- Magnetic core of a 300/5 A metering transformer: one 300 A conductor passes through it, and 60 turns surround it.
- At rated current and 50 Hz the winding induces 1.35 V.
- Magnetising it may take at most 1.5 ampere-turns, or the meter reads wrongly. It must saturate before five times rated current.
- It lies in an insulating trough. Measured from the trough's axis and inner floor, the room is radii 37.85 to 44.65 mm and 30.3 mm high.
- The trough carries the winding's pull; the core carries only its own weight.
- The conductor is threaded through, so the core need not open.
- Yearly need: 30,000.

Only a very permeable material meets 1.5 ampere-turns in this room, so the core is wound from nanocrystalline ribbon and annealed at 550 °C to a permeability of 80,000 or more. It stays uncut, because even a joint of 0.02 mm would take several times the allowance.

The ring is 76.5 mm inside, 88.5 mm outside and 30 mm long, which leaves 0.4 mm at each side at the trough's floor so that nothing presses on the ribbon. With 78% fill the net section is 140 mm². The flux is 1.35 / (4.44 × 50 × 60 × 140e-6) = 0.72 T, and over the 259 mm path that takes about 1.3 ampere-turns. Saturation near 1.25 T comes at about 1.7 times rated current.

CAD program (FreeCAD, mm):

```python
"""Core."""

import FreeCAD as App
import Part
from FreeCAD import Vector

CORE_ID, CORE_OD, CORE_H = 76.5, 88.5, 30
bore = CORE_ID
outside = CORE_OD
height = CORE_H

ring = Part.makeCylinder(outside / 2, height).cut(Part.makeCylinder(bore / 2, height))

result = ring
Part.show(result)
```
